A wire clamp for a narrow terminal block, drawn up by a screw so that it squeezes the wire against a copper bar. Ten million are needed a year.

Datum: the screw's axis at the bar's underside, z up, x towards the wire's entry.

- The bar is 2.3 mm wide and 1.6 mm thick, and runs through along x.
- The screw is M2.5 x 0.45, with a 1.9 mm tip that stands on the bar's top. It arrives last, from above, up to 0.35 mm off centre.
- Open, the clamp passes a gauge 2.4 mm wide and 2.8 mm high under the bar; closed, it grips a 0.8 mm wire.
- The entry hole spans z = −3.65 to −0.05 mm. With the clamp raised, no wire may pass below it.
- Clamp force reaches 1,200 N.
- The pocket allows x = −3.6 to 4.0, y = ±2.15 and z = −5.2 to 7.6 mm; beyond x = 2.3, down to −8.7 mm within y = ±1.6.

The pocket's width settles the section: a 2.5 mm opening for the gauge and two walls of 0.8 mm make 4.1 mm. One strip is folded into a box around bar and wire. Its inside height of 5.47 mm leaves 3.7 mm under the bar when open.

The ends overlap on top and are tapped together, which gives about 1.5 mm of thread where one thickness would give half. The lower flap's tongue rests in a window of the far wall, under the upper bend. A 2.7 mm countersink catches the 1.9 mm tip up to 0.4 mm off centre.

A tab hangs 3.3 mm below the floor at the entry and bars the space under the raised clamp.

The walls are as thin as the floor and longer, so they hold its ends only in part. Taken as a closed frame, 3.3 mm wide and 6.3 mm high between the strip's middles, the floor sees 1,200 x 3.3/4 − 1,200 x 3.3²/(8 x (3.3 + 6.3)), about 820 N·mm, under a thin wire. Over 5.3 x 0.8²/6 that makes about 1,450 MPa. Soft DC01 would fold, so the piece is case hardened after tapping, then zinc plated and at once baked at about 200 °C, or hydrogen from the bath could crack the hard case under lasting load. The reserve is small at best and needs a torque test.

The part in OpenSCAD (millimetres):

```openscad
// Yoke. The origin is on the screw's axis at the floor's underside: 4.53 mm below the brief's datum
// with the clamp open, 0.94 mm below it with the clamp raised against the bare bar.

$fn = 96;
eps = 0.01;

yoke_l = 6.8;
yoke_w = 4.1;
yoke_h = 8;
strip = 0.8;
bend_r = 0.4;
floor_l = 5.3;
flap_gap = 0.13;  // none at the far edge, where the lower flap and its tongue bear under the upper bend
belly_l = 1.8;  // it stops short of the bends
belly_w = 1.05;
belly_h = 0.3;
eye_d = 2.9;
eye_z = 3.7;
window_w = 2.6;
window_z = 5.6;
tongue_w = 2.4;
tongue_play = 0.1;
lip_w = 3;  // on the upper flap's edge
lip_h = 0.1;
tab_w = 3;
tab_drop = 3.3;
corner_r = 0.3;
corner_cut = 0.7;
sink_d = 2.7;
outer_r = bend_r + strip;
lower_top = yoke_h - strip - flap_gap;
flat = yoke_w / 2 - outer_r;  // from the middle to where the bends begin
flap_edge = flat + bend_r - flap_gap;
sill_z = lower_top - strip - tongue_play;
tab_x = floor_l / 2 + outer_r;
thread_d = 2.5;

side = yoke_w / 2;
inner = yoke_w / 2 - strip;
end = yoke_l / 2;
floor = floor_l / 2;

// Corners are [x, y] or [x, y, radius]
function radius(c) = len(c) > 2 ? c[2] : 0;
function flipped(corners) =
    [for (i = [len(corners) - 1 : -1 : 0]) [-corners[i][0], corners[i][1], radius(corners[i])]];
function both(corners) = concat(corners, flipped(corners));

function toward(a, b) = let (d = [b[0] - a[0], b[1] - a[1]]) d / norm(d);

// A right-angled corner c, rounded between its neighbours a and b
function rounded(a, c, b) =
    let (r = radius(c), p = [c[0], c[1]], u = toward(c, a), v = toward(c, b), steps = $fn / 4)
    r == 0 ? [p] :
    [for (i = [0 : steps]) let (t = 90 * i / steps) p + r * (u * (1 - sin(t)) + v * (1 - cos(t)))];

// A closed outline with rounded corners
module shape(corners) {
    n = len(corners);
    polygon([for (i = [0 : n - 1])
        each rounded(corners[(i + n - 1) % n], corners[i], corners[(i + 1) % n])]);
}

// An outline in y and z, drawn out along x
module along_x(length) {
    rotate([90, 0, 90]) linear_extrude(length, center = true) children();
}

// An outline in x and z, drawn out along y
module along_y(length) {
    rotate([90, 0, 0]) linear_extrude(length, center = true) children();
}

// The strip, folded into a box
module box() {
    along_x(yoke_l) shape([
        [0, yoke_h], [side, yoke_h, outer_r], [side, 0, outer_r], [-side, 0, outer_r],
        [-side, lower_top, outer_r], [0, lower_top], [0, lower_top - strip],
        [-inner, lower_top - strip, bend_r], [-inner, strip, bend_r],
        [inner, strip, bend_r], [inner, yoke_h - strip, bend_r], [0, yoke_h - strip]
    ]);
}

// Eyes in the walls, and reliefs at the floor's ends
module eyes_and_reliefs() {
    along_y(2 * yoke_w) {
        translate([0, eye_z]) circle(d = eye_d);
        polygon([[floor, -eps], [end + eps, -eps], [end + eps, outer_r + corner_cut],
                 [end, outer_r + corner_cut], [floor, outer_r]]);
        translate([-end - eps, -eps]) square([end - floor + eps, outer_r + eps]);
    }
}

// A window in each wall; it ends half way round the upper bend, so that both threads stay closed
module windows() {
    for (w = [[1, sill_z, yoke_h], [-1, window_z, lower_top]]) {
        way = w[0];
        sill = w[1];
        top = w[2];
        along_x(window_w) polygon([
            [way * flat, sill], [way * (side + eps), sill],
            [way * (side + eps), top + eps], [way * flat, top - outer_r]
        ]);
    }
}

// The flaps' free halves, one over the other; the lower one's tongue lies in the far window
module flaps() {
    lower = [[end, -eps], [end, flap_edge, corner_r], [tongue_w / 2, flap_edge], [tongue_w / 2, side]];
    upper = [[end, eps], [end, lip_h - side, corner_r], [lip_w / 2 + lip_h, lip_h - side], [lip_w / 2, -side]];
    translate([0, 0, lower_top - strip]) linear_extrude(strip) shape(both(lower));
    translate([0, 0, yoke_h - strip]) linear_extrude(strip) shape(both(upper));
}

// Guard tab, which bars the room under the raised yoke; it flares from the floor's width in its bend
module guard_tab() {
    tab = [[0, 0], [tab_x - strip, 0, bend_r], [tab_x - strip, -tab_drop],
           [tab_x, -tab_drop], [tab_x, strip, outer_r], [0, strip]];
    plan = [[flat, 0], [flat, floor], [tab_w / 2, tab_x - strip], [tab_w / 2, tab_x + eps]];
    face = [[tab_w / 2, strip + eps], [tab_w / 2, -tab_drop, corner_r]];
    intersection() {
        along_y(yoke_w) shape(tab);
        translate([0, 0, -tab_drop - eps]) rotate(-90)
            linear_extrude(tab_drop + strip + 2 * eps) shape(both(plan));
        along_x(2 * tab_x + 1) shape(both(face));
    }
}

// The belly stiffens the floor and beds the wire; its edges bite into it
module belly(top) {
    hull()
        for (x = [-1, 1], y = [-1, 1])
            translate([x * (belly_l / 2 - corner_r), y * (belly_w / 2 - corner_r), top - belly_h])
                cylinder(h = belly_h + eps, r1 = corner_r, r2 = corner_r + belly_h + eps);
}

// M2.5 through both flaps, each hung on its own wall; no collar can be drawn so near a bend
module thread() {
    // Flats, not corners, towards the walls
    rotate(180 / $fn) {
        translate([0, 0, window_z]) cylinder(h = yoke_h - window_z + eps, d = thread_d);
        translate([0, 0, yoke_h - sink_d / 2])
            cylinder(h = sink_d / 2 + eps, r1 = 0, r2 = sink_d / 2 + eps);
    }
}

difference() {
    union() {
        difference() {
            box();
            eyes_and_reliefs();
            windows();
        }
        flaps();
        guard_tab();
        belly(0);
    }
    belly(strip);
    thread();
}
```
